A desktop robotic hand turns on a servo above its stand, which also carries the electronics. Datum: the turning axis at desk level, x across, y to the rear.

- Servo: body 40 x 20 mm, centred at y = 9.8, hanging 27 mm below its ears; four M3 screws at x = ±5, y = −15 and 34.6.
- Circuit board 84 x 64 mm, centred at y = 82.5, on four M3 pillars 73 x 55.5 mm apart, reachable from above.
- Distance sensor in front: two M4 screws at x = ±8, 38.3 mm high.
- Four 10 mm feet with M3 threads.
- A 6.2 mm lead bundle and two 2.5 mm leads pass down beside the servo.
- Accessory holes on an 8 mm grid.
- Room: 175 x 160 mm.
- Load: 9.6 N along y, 280 mm above the desk, base held down.
- Indoors, light; 800 a year.

The servo needs a raised shelf, the board an open floor and the sensor an upright face. One strip of 2 mm aluminium bent to a channel gives all three without a joint. Steel would weigh nearly three times as much.

The shelf's top is at 50.5 mm, which leaves 11.5 mm under the servo. The shelf ends at y = 40, ahead of the board, so plugs go in from above.

The front wall flares from 66 mm at the shelf to 105 mm at the floor. Its weakest section is the upper hole row, where 46 mm remains: 9.6 N × 242 mm / 31 mm³ = 75 MPa, against 193 MPa at yield.

The shelf is 66 mm deep over a gap of only 36.5 mm, which leaves little room for a brake's punch. Both bends are therefore made in one stroke of a U die. The gap is just as tight for piercing tools, so the holes and slots are laser-cut in the flat blank. Only the two front foot holes, whose edges lie 2.1 mm from the bend and would be pulled oval, are drilled afterwards, from below. A 12 mm grommet hole takes the bundle, and a 13 x 6 mm slot the thin leads.

The part in FreeCAD (millimetres):

```python
"""Stand."""

import math
import FreeCAD as App
import Part
from FreeCAD import Vector

X = Vector(1, 0, 0)
Y = Vector(0, 1, 0)
Z = Vector(0, 0, 1)
SHEET = 2  # thickness
BEND_R = 2  # inside radius of one thickness
BEND_OUT = BEND_R + SHEET
M3 = 3
CLEAR = {M3: 3.4}
CLINCH_HOLE = 4.2
GRID, GRID_HOLE = 8, 4.2  # building-brick hole grid
FOOT_H = 10
BASE_HALF, BASE_FRONT, BASE_REAR, BASE_CORNER = 52.5, -26.3, 127.5, 8
WAIST_HALF, WAIST_Y = 46.5, (12, 20, 76, 84)
WALL_KNEE, WALL_SHOULDER = 17.5, 39
SHELF_HALF, SHELF_TOP, SHELF_REAR, SHELF_CORNER = 33, 50.5, 40, 4
WALL_ROW = 22.3  # lowest row of holes
WALL_HOLES = [(side * x * GRID, WALL_ROW + z * GRID) for side in (-1, 1) for x, z in ((3, 0), (3, 1), (3, 2), (1, 0))]
FEET = [(x, y) for x in (-44, 44) for y in (-18.5, 119)]
FLOOR_HOLES = [(side * x * GRID, y * GRID) for side in (-1, 1) for x in (4, 5) for y in (-1, 1, 3)]
STRAP_SLOTS, STRAP_SLOT = [(side * 36.5, 39) for side in (-1, 1)], (12, 4)
CABLE_SLOTS, CABLE_SLOT = [(side * 19.5, 13) for side in (-1, 1)], (13, 6)
GROMMET_AT = (-21.5, 30.5)
GROMMET_HOLE = 12
STAND_FOLDS = [  # centre of the bend; outward normals of the two panels; width
    (Vector(0, BASE_FRONT + BEND_OUT, FOOT_H + BEND_OUT), -Y, -Z, 2 * BASE_HALF),
    (Vector(0, BASE_FRONT + BEND_OUT, SHELF_TOP - BEND_OUT), -Y, Z, 2 * SHELF_HALF),
]
PAN_L, PAN_W, PAN_MID = 40, 20, 9.8
PAN_HOLES = [(x, PAN_MID + y) for x in (-5, 5) for y in (-24.75, 24.75)]
WINDOW_PLAY = 0.5
LEAD_NOTCH = (4, 1.1)  # at the front end of the servo's window, for the root of its lead: width, depth
RANGE_SCREWS = [(x, WALL_ROW + 2 * GRID) for x in (-GRID, GRID)]
BOARD_Y = 82.5
BOARD_HOLES = [(x, y) for x in (-36.5, 36.5) for y in (-27.75, 27.75)]
PILLARS_UNDER_BOARD = [(x, BOARD_Y + y) for x, y in BOARD_HOLES]


def outline(corners):
    """A face inside corners (x, y, radius)."""
    points = [Vector(x, y, 0) for x, y, _ in corners]
    arcs, ends = [], []
    for i, (_, _, radius) in enumerate(corners):
        point = points[i]
        if not radius:
            arcs.append(None)
            ends.append((point, point))
            continue
        back = (points[i - 1] - point).normalize()
        ahead = (points[(i + 1) % len(points)] - point).normalize()
        half = back.getAngle(ahead) / 2
        inward = (back + ahead).normalize()
        reach = radius / math.tan(half)
        first, last = point + back * reach, point + ahead * reach
        middle = point + inward * (radius / math.sin(half) - radius)
        arcs.append(Part.Arc(first, middle, last).toShape())
        ends.append((first, last))
    edges = []
    for i, arc in enumerate(arcs):
        edges.append(Part.LineSegment(ends[i - 1][1], ends[i][0]).toShape())
        if arc:
            edges.append(arc)
    return Part.Face(Part.Wire(edges))


def symmetric(corners):
    """The corners of a right half, followed by their mirror images."""
    return corners + [(-x, y, radius) for x, y, radius in reversed(corners)]


def circles(places, diameter):
    """Round faces at places (x, y)."""
    return [Part.Face(Part.Wire(Part.makeCircle(diameter / 2, Vector(x, y, 0)))) for x, y in places]


def slots(places, size, angle=0):
    """Round-ended faces at places (x, y); size is overall length, width."""
    r = size[1] / 2
    c = size[0] / 2 - r
    a, b, d, e = Vector(-c, -r, 0), Vector(c, -r, 0), Vector(c, r, 0), Vector(-c, r, 0)
    face = Part.Face(Part.Wire([
        Part.LineSegment(a, b).toShape(),
        Part.Arc(b, Vector(c + r, 0, 0), d).toShape(),
        Part.LineSegment(d, e).toShape(),
        Part.Arc(e, Vector(-c - r, 0, 0), a).toShape(),
    ]))
    face = face.rotated(Vector(0, 0, 0), Z, angle)
    return [face.translated(Vector(x, y, 0)) for x, y in places]


def panel(face, holes, placement):
    """A flat piece of sheet with holes, drawn in XY and then placed."""
    plate = face.extrude(Z * SHEET).cut([hole.extrude(Z * SHEET) for hole in holes])
    return plate.transformed(placement.toMatrix())


def fold(centre, parent, child, width, thickness=SHEET, radius=BEND_R):
    """The quarter round that joins two panels."""
    axis = parent.cross(child)
    start = centre - axis * (width / 2)
    middle = (parent + child).normalize()
    outer = radius + thickness
    profile = Part.Wire([
        Part.LineSegment(start + parent * radius, start + parent * outer).toShape(),
        Part.Arc(start + parent * outer, start + middle * outer, start + child * outer).toShape(),
        Part.LineSegment(start + child * outer, start + child * radius).toShape(),
        Part.Arc(start + child * radius, start + middle * radius, start + parent * radius).toShape(),
    ])
    return Part.Face(profile).extrude(axis * width)


def level(z):
    """The placement of a horizontal panel with its underside at height z."""
    return App.Placement(Vector(0, 0, z), App.Rotation())


def upright(y):
    """The placement at depth y of a panel drawn as (x, z); it faces the front."""
    return App.Placement(Vector(0, y, 0), App.Rotation(X, 90))


WINDOW_FRONT, WINDOW_REAR = [PAN_MID + way * (PAN_L + WINDOW_PLAY) / 2 for way in (-1, 1)]
PAN_WINDOW = symmetric([  # the servo's lead passes the notch as it goes in
    (LEAD_NOTCH[0] / 2, WINDOW_FRONT - LEAD_NOTCH[1], 0.6), (LEAD_NOTCH[0] / 2, WINDOW_FRONT, 0.4),
    ((PAN_W + WINDOW_PLAY) / 2, WINDOW_FRONT, 0.5), ((PAN_W + WINDOW_PLAY) / 2, WINDOW_REAR, 0.5),
])

start = BASE_FRONT + BEND_OUT
floor = panel(
    outline(symmetric([
        (BASE_HALF, start, 0), (BASE_HALF, WAIST_Y[0], 3), (WAIST_HALF, WAIST_Y[1], 3), (WAIST_HALF, WAIST_Y[2], 3),
        (BASE_HALF, WAIST_Y[3], 3), (BASE_HALF, BASE_REAR, BASE_CORNER),
    ])),
    circles(FEET + PILLARS_UNDER_BOARD, CLEAR[M3])
    + circles(FLOOR_HOLES, GRID_HOLE)
    + slots(STRAP_SLOTS, STRAP_SLOT),
    level(FOOT_H),
)
wall = panel(  # flared front wall
    outline(symmetric([
        (BASE_HALF, FOOT_H + BEND_OUT, 0), (BASE_HALF, WALL_KNEE, 4), (SHELF_HALF, WALL_SHOULDER, 4), (SHELF_HALF, SHELF_TOP - BEND_OUT, 0),
    ])),
    circles(WALL_HOLES + RANGE_SCREWS, GRID_HOLE)
    + slots([(0, WALL_ROW + GRID)], (2 * GRID + GRID_HOLE, GRID_HOLE), 90),
    upright(BASE_FRONT + SHEET),
)
shelf = panel(
    outline(symmetric([(SHELF_HALF, start, 0), (SHELF_HALF, SHELF_REAR, SHELF_CORNER)])),
    [outline(PAN_WINDOW)]
    + circles(PAN_HOLES, CLINCH_HOLE)
    + circles([GROMMET_AT], GROMMET_HOLE)
    + slots(CABLE_SLOTS, CABLE_SLOT, 90),
    level(SHELF_TOP - SHEET),
)

result = floor.fuse([wall, shelf] + [fold(*bend) for bend in STAND_FOLDS]).removeSplitter()
Part.show(result)
```
